Two links side by side pull up each leg of a drone and prop it when it lands. This is one of them.

- Joints: a 4 mm pin on the crank and a 4 mm shoulder screw on the leg, parallel and 41.3 mm apart.
- Sideways room: 4 mm between the leg's face and the screw's head.
- Motion: it swings at both ends each time the leg moves, a few times per flight.
- Load: 500 N of compression in a 3 g landing.
- No lubrication in the field; dust is likely.
- 1,200 a year, interchangeable.

Compression sizes this link. It is a bar with round ends, 8 mm wide and 3.6 mm thick, which leaves 0.4 mm of play in the 4 mm gap. It is milled from 7075 on both sides.

The pins press with 500 / (4 × 3.6) = 35 MPa. A groove 4 mm wide and 0.8 mm deep on each face saves weight and leaves an H-section of 22 mm², at 22 MPa. Buckling is no danger. The section's weaker stiffness is about 18 mm⁴, so over 41.3 mm it would take some 7 kN.

The grooves stop about 3 mm short of the holes, so the eyes keep their full thickness. The holes are 4.1 mm, free enough to turn dry on the pins.

The part in CadQuery (millimetres):

```python
"""Retract link."""

import cadquery as cq

LINK_L = 41.3
LINK_T = 3.6
LINK_W = 8
KNEE_PIN = 4

link = (
    cq.Workplane("XZ")
    .center(LINK_L / 2, 0)
    .slot2D(LINK_L + LINK_W, LINK_W)
    .extrude(LINK_T / 2, both=True)
)

# XZ looks along -y, so each pocket starts at its floor or its mouth
for start in (-LINK_T / 2, 1):
    pocket = (
        cq.Workplane("XZ", origin=(LINK_L / 2, 0, 0))
        .workplane(offset=start)
        .slot2D(LINK_L - 10, 4)
        .extrude(LINK_T / 2 - 1)
    )
    link = link.cut(pocket)

pins = (
    cq.Workplane("XZ")
    .pushPoints([(0, 0), (LINK_L, 0)])
    .circle((KNEE_PIN + 0.1) / 2)
    .extrude(LINK_T, both=True)
)

result = link.cut(pins)
```
